Oil at up to 68 MPa has to get from a valve block inside a tank to a hose fitting outside it. Distances are from the block's rear face, outwards.

- Block: M14x1.5 thread 13 mm deep, with a flat floor at −16 mm round an 8 mm passage. A copper washer 8 × 12 × 1.5 mm lies on the floor.
- A gland in the tank's rear wall has a 15 mm bore, straight from 11.5 to 28.5 mm, and its outer face is at 30.5 mm. Tank oil must not leak between gland and pipe.
- Outside, an elbow with an M14x1.5 swivel nut seats on a 60 degree cone.
- The joint in the block is tightened from outside the tank, and must hold while the elbow's nut is tightened.
- Bore for the line: 6 mm.
- Damp garages; 2,000 a year.

One piece from block to elbow leaves no high-pressure joint hidden in the tank except the one in the block. I turn it from heat-treated 42CrMo4 hexagon bar, 19.05 mm across flats, 71.5 mm long, and blacken it.

The inner end is an 11.2 mm nose that presses on the copper washer. The M14 thread behind it runs on 3 mm past the block's face, so the nose is sure to clamp the washer before the thread runs out.

In the gland the pipe is a smooth 14.9 mm shank with a 12x1.8 O-ring. Its groove, 19 to 21.5 mm out with a 12.1 mm floor, squeezes the ring by about 0.35 mm. The ring holds back only tank oil, and it can slide along the gland's bore while the pipe is screwed home.

The hexagon starts at 34 mm, 3.5 mm clear of the gland. A spanner there tightens the pipe and later holds it against the elbow's nut. The outer stub has 12 mm of M14 thread and the 60 degree cone.

CAD program (FreeCAD, mm):

```python
"""Outlet pipe."""

from math import cos, radians, sin, sqrt, tan

import FreeCAD as App
import Part
from FreeCAD import Vector

relief_w = 3
fine = 1.5
line_d = 6
hose_thread = 14
washer_t = 1.5
pipe_d, pipe_af, pipe_socket, pipe_nose_d, pipe_nose_l, pipe_neck = 15, 19.05, 13, 11.2, 3.5, 34
pipe_head, pipe_stub, pipe_cone = 8, 15, 3.5
pipe_groove_d, pipe_groove, pipe_end = 12.1, (19, 21.5), washer_t - pipe_socket - 2 * fine
pipe_l = pipe_neck + pipe_head + pipe_stub

shank = pipe_d - 0.1
thread_chamfer = 0.9
thread_start = pipe_end + pipe_nose_l

# Half section of the turned outside: (radius, z)
profile = [
    (0, pipe_end),
    (pipe_nose_d / 2, pipe_end),
    (pipe_nose_d / 2, thread_start),
    (hose_thread / 2 - thread_chamfer, thread_start),
    (hose_thread / 2, thread_start + thread_chamfer),
    (hose_thread / 2, 2 * relief_w),
    (shank / 2, 2 * relief_w),
    (shank / 2, pipe_groove[0]),
    (pipe_groove_d / 2, pipe_groove[0]),
    (pipe_groove_d / 2, pipe_groove[1]),
    (shank / 2, pipe_groove[1]),
    (shank / 2, pipe_neck),
    (hose_thread / 2, pipe_neck),
    (hose_thread / 2, pipe_l - thread_chamfer),
    (hose_thread / 2 - thread_chamfer, pipe_l),
    (0, pipe_l),
]

corner_r = pipe_af / sqrt(3)
corners = [
    Vector(corner_r * cos(radians(a)), corner_r * sin(radians(a)), pipe_neck)
    for a in range(0, 360, 60)
]
hexagon = Part.Face(Part.makePolygon(corners + corners[:1])).extrude(Vector(0, 0, pipe_head))

seat_d = line_d + 2 * pipe_cone * tan(radians(30))

points = [Vector(r, 0, z) for r, z in profile]
section = Part.Face(Part.makePolygon(points + points[:1]))
turned = section.revolve(Vector(0, 0, 0), Vector(0, 0, 1), 360)

bore = Part.makeCylinder(line_d / 2, pipe_l - pipe_end, Vector(0, 0, pipe_end))
# seat of the elbow's cone
seat = Part.makeCone(line_d / 2, seat_d / 2, pipe_cone, Vector(0, 0, pipe_l - pipe_cone))

result = turned.fuse(hexagon).cut(bore).cut(seat).removeSplitter()
Part.show(result)
```
